- Holds flasks and beakers above the heater in a water bath's tank; lifted out by hand for cleaning.
- Datum: the centre of the tank's floor; x right, y to the rear.
- The flat floor reaches x ±137, y ±122.9 mm; beyond it an 18 mm radius rises to the walls. At 40 mm height the walls are at x ±155.5, y ±141.5.
- Heater, probe and drain lie within y ±75. The highest, the probe, reaches 31.6 mm, near mid-width: a 4 mm tube at y 6, from x 37 to 122.
- A nozzle on the right wall, 101 mm up, comes in to x 152.5. The rack must pass it.
- Vessels must stand 40 mm above the floor, to keep the depth over them.
- Load: 4 kg, spread out; six flasks 85 mm across.
- Warm water must rise through it. Water to 100 °C.
- 3,000 a year.

A table with two folded legs clears the heater and needs no welds. I cut it from 0.8 mm stainless steel 304, fold it and polish it.

The top is 303 mm long, which passes the nozzle with 1 mm to spare when centred, and 264 mm wide. Upright legs at that width would stand on the floor's radius, so they lean in by 16° and land on the flat. Feet 13 mm wide are folded inward.

Thirty slots of 68 x 8 mm let warm water through. They run from leg to leg, so the 8 mm strips between them carry the load along their length. With 40 N spread out, the stress beside the slots is about 65 MPa, and the middle sags about 5 mm (5 x 40 x 264³ / (384 x 193,000 x 9.5)). With the flasks pushed together in the middle it sags about 7 mm; the probe is 7.6 mm below, so only about 0.6 mm is left.

Two 17 mm holes, 118 mm apart, take the fingers for lifting. They sit askew, the left one at x -57, y +15 and the right one at x 57, y -15. On the middle line the right one would lie over the probe, 7.6 mm under the sheet, so a finger couldn't hook under and would press on the probe. At y -15 its edge passes the probe by 10.5 mm, and the rack still hangs level and goes in either way round.

CAD program (build123d, mm):

```python
"""Rack."""

from math import radians, tan
from build123d import *

BEND_R = 1
RACK_L, RACK_W, RACK_R, RACK_H, RACK_T, LEG_LEAN, LEG_FOOT = 303, 264, 29, 40, 0.8, 16, 13
SLOT_L, SLOT_W, SLOT_PITCH, SLOT_COUNT, SLOT_ROWS, FINGER_D, FINGER_PITCH, FINGER_Y = 68, 8, 16, 15, 128, 17, 114, 15


def skin(points, radii, thickness):
    """A sheet's section in the XZ plane; the metal lies to the right of the line."""
    with BuildSketch(Plane.XZ) as section:
        with BuildLine():
            FilletPolyline(points, radius=radii)
            offset(amount=thickness, side=Side.RIGHT)
        make_face()
    return section.sketch


knee_y = RACK_W / 2 + (RACK_T + BEND_R) * tan(radians(45 + LEG_LEAN / 2))
heel_y = knee_y - RACK_H * tan(radians(LEG_LEAN))
with BuildPart() as rack:
    with BuildSketch(Plane.XY.offset(RACK_H)):
        RectangleRounded(RACK_L, RACK_W, RACK_R)
    extrude(amount=-RACK_T)
    legs = [(LEG_FOOT - heel_y, 0), (-heel_y, 0), (-knee_y, RACK_H), (knee_y, RACK_H), (heel_y, 0), (heel_y - LEG_FOOT, 0)]
    extrude(Rot(Z=90) * skin(legs, RACK_T + BEND_R, RACK_T), RACK_L / 2 - RACK_R, both=True)
    with BuildSketch(Plane.XY.offset(RACK_H)):
        with GridLocations(SLOT_PITCH, SLOT_ROWS, SLOT_COUNT, 2):
            SlotOverall(SLOT_L, SLOT_W, rotation=90)
        with Locations((-FINGER_PITCH / 2, FINGER_Y), (FINGER_PITCH / 2, -FINGER_Y)):  # askew, to clear the probe either way round
            Circle(FINGER_D / 2)
    extrude(amount=-RACK_T, mode=Mode.SUBTRACT)

result = rack.part
```
